On a robot's track carriage, a gearbox stands on a sliding plate, 222 mm square and 15.9 thick. It moves up to 1.5 mm either way, toward or away from a rack, to set the tooth play. Design what pushes the plate toward the rack, finely, and holds it there.

The plate lies on the carriage's top face, a 31.75 mm steel plate that can be drilled and tapped. Push on the middle of the edge away from the rack, about half-way up. At peak drive the teeth push back with 3 kN. An oil pump's foot begins 35 mm to one side of the push line; the other side is free. A fitter adjusts it with a hand key after the pump is in place. Oil mist and chips settle here. 200 needed a year.

A fixed block with a screw through it gives a fine push: an M8 moves the plate 1.25 mm a turn.

The block is 25 mm square S235 bar, sawn 64 long, so it reaches 32 mm to either side and misses the pump's foot by 3. It stands 8 mm off the plate. The M8 x 45 runs through it 9 mm above the carriage, close to the plate's half height, and its head stays 12 mm clear of the block for adjustment. A standard M8 x 45 has only 28 mm of thread: in a block tapped right through, its tip would stop 3 mm out, 5 mm short of the plate. So the hole is opened to 9 mm for the first 8.5 mm on the head's side. The plain shank goes in 6.5 mm at most, with the plate moved fully toward the rack, and 16 mm of thread is left, twice the screw's diameter. Medium-strength thread locker, renewed at each setting, keeps it from turning back.

Two M10 x 45 screws, 40 mm apart, hold the block down and leave 10 mm of steel beside the M8's hole. The 3 kN at 9 mm height tip it with 27 N m; over the 12.5 mm from screws to edge that is 2.2 kN, shared by two. To hold it by friction at 0.1 they need 15 kN each, easy for an M10.

Drilling and tapping are the only machining. The block is tumbled and painted.

The part in build123d (millimetres):

```python
"""Push block."""

import math
from collections import namedtuple
from dataclasses import dataclass, replace
from functools import cache
from build123d import *

CUT = Mode.SUBTRACT
X, Y, Z = Vector(1, 0, 0), Vector(0, 1, 0), Vector(0, 0, 1)
WAY = {"X": X, "Y": Y, "Z": Z}
Hole = namedtuple("Hole", "at way d depth kind")  # kind: drill, tap, flat (flat floor), seat (H7), ream (H7, for a pin), sink
Slot = namedtuple("Slot", "place width depth")  # blind, for a dowel; the place lies on the face, and its x runs along the slot


def spot(axis, level, at=(0, 0)):
    """The point at that level of an axis; at holds the two other coordinates in the order x, y, z."""
    k = "XYZ".index(axis)
    return Vector(*at[:k], level, *at[k:2])


def grid(us, vs):
    return [(u, v) for u in us for v in vs]


def seat(origin, z=Z, x=None):
    """A place whose z and x point those ways."""
    return Plane(origin, x_dir=x or (Y if abs(Vector(z).X) > 0.9 else X), z_dir=z).location


def point(place, *at):
    return (place * Pos(*at)).position


def heading(place, way):
    return point(place, way) - place.position


@dataclass(frozen=True)
class Screws:
    """Like screws: where their heads bear, the way they point, and the thickness that they clamp."""

    size: int
    length: int
    grip: float
    spots: tuple
    way: Vector
    head: str

    def on(self, place):
        return replace(self, spots=tuple(point(place, at) for at in self.spots), way=heading(place, self.way))

    def within(self, place):
        return self.on(place.inverse())

    def clear(self, sunk=0):
        table = [Hole(at - self.way * sunk, self.way, COUNTERBORE[self.size], sunk, "flat") for at in self.spots if sunk]
        table += [Hole(at, self.way, CLEARANCE[self.size], self.grip + 0.5, "drill") for at in self.spots]
        return table + [Hole(at, self.way, 2.25 * self.size, 0, "sink") for at in self.spots if self.head == "ISO10642"]

    def tapped(self, through=0):
        depth = math.ceil(max(through, self.length - self.grip) + 2 * PITCH[self.size])
        return [Hole(at + self.way * self.grip, self.way, self.size, depth, "tap") for at in self.spots]

    def passed(self, sheet):
        return [Hole(at + self.way * self.grip, self.way, CLEARANCE[self.size], sheet + 0.5, "drill") for at in self.spots]

    def reamed(self):
        """For dowels: their holes in the piece that they are driven into."""
        return [Hole(at + self.way * self.grip, self.way, self.size, self.length - self.grip + 1, "ream") for at in self.spots]

    def mating(self, through=False):
        """For dowels: their holes in the piece that they locate, blind from the joint or through from outside."""
        return [Hole(*((at, self.way) if through else (at + self.way * self.grip, -self.way)), self.size, self.grip + 1, "ream") for at in self.spots]

    def slotted(self, pilot=None):
        """For dowels: the first one's slot in the piece that they locate. It points at the pilot, or else at the second, so that their distance may scatter."""
        mouth = self.spots[0] + self.way * self.grip
        along = self.spots[1] - self.spots[0] if pilot is None else Vector(pilot) - mouth
        return Slot(seat(mouth, self.way, along), self.size + SLIDE, self.grip + 1)


def screws(size, length, grip, face, level, spots, head="ISO4762"):
    """Screws that go into the face at that level, through a part grip thick."""
    way = WAY[face[1]] * (-1 if face[0] == "+" else 1)
    return Screws(size, length, grip, tuple(spot(face[1], level, at) - way * grip for at in spots), way, head)


PITCH = {3: 0.5, 4: 0.7, 5: 0.8, 6: 1, 8: 1.25, 10: 1.5, 12: 1.75, 16: 2, 20: 2.5, 24: 3}
TAP_DRILL = {3: 2.5, 4: 3.3, 5: 4.2, 6: 5, 8: 6.8, 10: 8.5, 12: 10.2, 16: 14, 20: 17.5, 24: 21}
CLEARANCE = {3: 3.4, 4: 4.5, 5: 5.5, 6: 6.6, 8: 9, 10: 11, 12: 13.5, 16: 17.5, 20: 22}
COUNTERBORE = {5: 10, 6: 11, 8: 15, 10: 18, 12: 20, 16: 26, 20: 40}
DRILL_POINT = 0.3  # height of a 118 degree point, in diameters
LEAD_IN = 0.5
SLIDE = 0.02
REAMING = 0.2
PUSH_BLOCK = (25, 64, 25)
PUSH_GAP = 8
PUSH_BLOCK_SCREWS = screws(10, 45, PUSH_BLOCK[2], "+Z", 0, grid((0,), (-20, 20)))
PUSH_SCREW = screws(8, 45, 45 - PUSH_BLOCK[0] - PUSH_GAP, "-X", -PUSH_BLOCK[0] / 2, [(0, 9)])
PUSH_SHANK = 8  # room in the block for the push screw's plain shank, which has no thread for 17 under its head


def across(axis, level):
    return {"X": Plane.YZ.offset(level), "Y": Plane.XZ.offset(-level), "Z": Plane.XY.offset(level)}[axis]


def sketch(plane, outline):
    """A polygon on a plane; a third number rounds that corner."""
    with BuildSketch(plane, mode=Mode.PRIVATE) as drawn:
        Polygon(*[corner[:2] for corner in outline], align=None)
        for u, v, radius in (corner for corner in outline if len(corner) == 3 and corner[2] > 0):
            fillet(drawn.vertices().sort_by_distance((u, v, 0))[0], radius)
    return drawn.sketch


def oblong(width, height, radius=0, centre=(0, 0)):
    return [(centre[0] + u * width / 2, centre[1] + v * height / 2, radius) for u, v in ((-1, -1), (1, -1), (1, 1), (-1, 1))]


def pad(axis, outline, start, end, mode=Mode.ADD, place=Pos()):
    return extrude(place * sketch(across(axis, start), outline), end - start, dir=heading(place, WAY[axis]), mode=mode)


@cache
def cutter(d, depth, kind):
    """What a hole takes away, along +z from its mouth."""
    r = d / 2
    if kind == "tap":
        core, deep = TAP_DRILL[d] / 2, depth + 2 * PITCH[d]
        wall = [(r, 0), (r, depth), (core, depth), (core, deep), (0, deep + 2 * core * DRILL_POINT)]
    elif kind == "ream":
        core, deep = r - REAMING / 2, depth + 0.5
        wall = [(r + LEAD_IN, 0), (r, LEAD_IN), (r, depth), (core, depth), (core, deep), (0, deep + 2 * core * DRILL_POINT)]
    else:
        wall = {"drill": [(r, 0), (r, depth), (0, depth + d * DRILL_POINT)], "flat": [(r, 0), (r, depth), (0, depth)],
                "seat": [(r + LEAD_IN, 0), (r, LEAD_IN), (r, depth), (0, depth)], "sink": [(r, 0), (0, r)]}[kind]
    return Solid.revolve(Face(Wire.make_polygon([(u, 0, v) for u, v in [(0, 0), *wall]])), 360, Axis.Z)


def drill(table, plain=False):
    """Cuts a table of holes; plain ones, for bought units, have no point."""
    for kind in ("flat", "seat", "ream", "drill", "tap", "sink"):
        tools = [cutter(hole.d, hole.depth, "flat" if plain else kind).moved(Plane(hole.at, z_dir=hole.way).location) for hole in table if hole.kind == kind]
        if tools:
            add(tools, mode=CUT)


PUSH_BLOCK_HOLES = PUSH_BLOCK_SCREWS.clear() + PUSH_SCREW.tapped() + PUSH_SCREW.passed(PUSH_SHANK)

with BuildPart() as push_block:
    pad("Z", oblong(*PUSH_BLOCK[:2]), 0, PUSH_BLOCK[2])
    drill(PUSH_BLOCK_HOLES)

result = push_block.part
```
